In a disc mould, a keyed holder clamps the centre of the stamper. This geared nut draws it in when the setter turns a pinion. Positions are along the nut's axis from its bearing's thrust face, plus toward the cavity.
- Bearing: 35 mm bore from 0 to +5, then a plate with a 31.6 mm hole.
- Room behind the bearing: 44 mm across, back to a fixed face at −12.5.
- Holder: M30 × 1.5 thread from −12.5 to −8. From −5 on, its stem is 30.85 mm thick and carries a 1.5 mm O-ring on a 28.6 mm groove, from −3 to −1.
- Pinion: 9 teeth, normal module 1, 20° pressure angle, 45° left-hand helix. Its axis is at −5.5, square to the nut's and 26.16 mm from it.
- Pinion torque: at most 5 N m.
- Air at 5 bar on the plus side must not reach the greased pinion.
- Up to 120 °C; 40 a year.

The pinion's pitch circle is 9 / cos 45° = 12.73 mm, so the axis distance leaves 2 × 26.16 − 12.73 = 39.6 mm for the nut. That is 28 teeth with the same 45° left-hand helix.

At 5 N m the nut gets 5 × 28/9 = 15.6 N m, or 790 N at the teeth. Crossed helical teeth touch almost at a point, so they need a hard skin: 16MnCr5, turned, hobbed and case-hardened. The thread stays soft, since its thin crests would harden right through and chip.

The toothed part is 12.2 mm wide, and its front face takes the thrust. The 34.9 mm hub beyond it runs in the bearing and lies below the tooth roots, so the hob runs out freely.

Only the rear 4.5 mm is threaded, three turns, to match the holder. Ahead of it a smooth 31 mm bore seals on the holder's O-ring, and its mouth flares to 32 mm so the ring, 31.6 mm across, slips in. A groove in the hub takes a 1 mm O-ring, which shuts the outer path for air.

CAD program (build123d, mm):

```python
"""Lock gear. Crossed helical wheel; its bore is the nut that draws the inner holder in.

z = 0 is its rear face, 12.23 mm behind the bearing's thrust face; +z points toward the cavity.
"""

from collections import namedtuple
from math import acos, cos, degrees, hypot, pi, radians, sin, tan
from build123d import *

TOP = (0, 1, 0)
BOTTOM = (0, -1, 0)
FAR = (1, 0, 0)
THREADS = {"M4": (4, 0.7, 3.3), "M5": (5, 0.8, 4.2), "M6": (6, 1, 5), "M8": (8, 1.25, 6.8), "M8x1": (8, 1, 7),
           "M10": (10, 1.5, 8.5), "M12": (12, 1.75, 10.2), "M16": (16, 2, 14), "M20x1.5": (20, 1.5, 18.5),
           "M30x1.5": (30, 1.5, 28.5), "R1/8": (9.73, 0.907, 8.8), "R1/4": (13.16, 1.337, 11.8), "R3/8": (16.66, 1.337, 15)}
Turned = namedtuple("Turned", "outside inside grooves sharp", defaults=((), (), ()))


def polar(radius, angle):
    return radius * cos(radians(angle)), radius * sin(radians(angle))


PLAY = 0.03
EDGE = 0.4
ROOT = 0.5
HOLDER_THREAD = 4.5
GEAR_BUSH_W = 98.5
MODULE, TEETH, PINION_TEETH, HELIX, GEAR_T, BACKLASH, PRESSURE_ANGLE = 1, 28, 9, 45, 12.2, 0.1, 20
GEAR_D, PINION_D = (teeth * MODULE / cos(radians(HELIX)) for teeth in (TEETH, PINION_TEETH))
WHEEL_W = GEAR_BUSH_W - GEAR_T - PLAY
ROD_W = 93
LOCK_GEAR = Turned([(GEAR_D + 2 * MODULE, GEAR_T), (34.9, 17)], [(30, HOLDER_THREAD), (31, 15.8), (31, 17, 32)],
                   [(33.4, 14, 1.5)], [0, GEAR_T])
DOWN = (Align.CENTER, Align.CENTER, Align.MAX)


def contour(steps):
    """Radius and z along a row of steps."""
    points, z = [], 0
    for d, end, *cone in steps:
        points += [(d / 2, z), ((cone[0] if cone else d) / 2, end)]
        z = end
    return list(dict.fromkeys(points))


def half_section(piece):
    """A turned piece as (radius, z, is a root). Square edges are chamfered and roots rounded, unless they stay sharp."""
    points = contour(piece.outside) + contour(piece.inside or [(0, piece.outside[-1][1])])[::-1]
    section = []
    for before, point, after in zip(points[-1:] + points, points, points[1:] + points[:1]):
        back, ahead = Vector(before) - point, Vector(after) - point
        eased = point[0] > 3 and point[1] not in piece.sharp and min(back.length, ahead.length) > 0.9
        turn = ahead.normalized().cross(back.normalized()).Z * eased
        if turn > 0.999:
            section += [(p.X, p.Y, False) for p in (way.normalized() * EDGE + point for way in (back, ahead))]
        else:
            section.append((*point, turn < -0.999))
    return section


def facing(point, side):
    """A place whose z points to that side and whose y points up, where it can."""
    across = FAR if side in (TOP, BOTTOM) else Vector(TOP).cross(Vector(side))
    return Plane(point, across, side).location


def drill(rows):
    """Cuts holes into the piece that is being built."""
    for hole in rows:
        with Locations(*[facing(point, hole.side) for point in hole.places]):
            Cylinder(hole.d / 2, hole.depth, align=DOWN, mode=Mode.SUBTRACT)
            if not hole.flat:
                with Locations((0, 0, -hole.depth)):
                    Cone(0, hole.d / 2, hole.d / 2 * tan(radians(20)), align=DOWN, mode=Mode.SUBTRACT)
            if hole.thread:
                Cylinder(THREADS[hole.thread][0] / 2, hole.tapped, align=DOWN, mode=Mode.SUBTRACT)
            if hole.cbore:
                Cylinder(hole.cbore[0] / 2, hole.cbore[1], align=DOWN, mode=Mode.SUBTRACT)
            if hole.csink:
                Cone(0, hole.csink / 2, hole.csink / 2, align=DOWN, mode=Mode.SUBTRACT)


def slot(rows):
    """Cuts slots and pockets into the piece that is being built."""
    for row in rows:
        for start, end in row.runs:
            run = Vector(end) - start
            with BuildSketch(Plane(run / 2 + start, run, row.side)) as pocket:
                RectangleRounded(run.length, row.width, row.radius)
            extrude(pocket.sketch, -row.depth, mode=Mode.SUBTRACT)


def turned(piece, holes=(), slots=()):
    section = half_section(piece)
    with BuildPart() as part:
        with BuildSketch(Plane.XZ) as profile:
            Polygon(*[(r, z) for r, z, _ in section], align=None)
            for r, z, root in section:
                if root:
                    fillet(profile.vertices().sort_by_distance((r, z))[0], ROOT)
            for d, z, width in piece.grooves:
                with Locations((d / 2, z)):
                    Rectangle(d, width, align=Align.MIN, mode=Mode.SUBTRACT)
        revolve(axis=Axis.Z)
        slot(slots)
        drill(holes)
    return part.part


blank = turned(LOCK_GEAR)
teeth = TEETH
pitch_d = GEAR_D
start = 0
end = GEAR_T
mesh_z = ROD_W - WHEEL_W

pitch_r, helix = pitch_d / 2, acos(teeth * MODULE / pitch_d)
base_r = pitch_r / hypot(1, tan(radians(PRESSURE_ANGLE)) / cos(helix))

def involute(r):
    angle = acos(min(1, base_r / r))
    return tan(angle) - angle

half_gap = (pi * MODULE + 2 * BACKLASH) / (2 * teeth * MODULE)
flank = [polar(r, degrees(half_gap + involute(r) - involute(pitch_r)))
         for r in (pitch_r + k * MODULE for k in (-1.25, -0.8, -0.4, 0, 0.6, 1.15))]
with BuildSketch() as gap:
    with BuildLine():
        Spline(*flank)
        Line(flank[0], (pitch_r - 1.25 * MODULE, 0))
        Line(flank[-1], (pitch_r + 2 * MODULE, 0))
        mirror(about=Plane.XZ)
    make_face()
twist = -degrees(tan(helix) / pitch_r)
space = Solid.extrude_linear_with_rotation(gap.face(), (0, 0, 0), (0, 0, end - start), twist * (end - start))
with BuildPart() as gear:
    add(blank)
    with Locations((0, 0, start)), PolarLocations(0, teeth, 90 - twist * (mesh_z - start)):
        add(space, mode=Mode.SUBTRACT)

result = gear.part
```
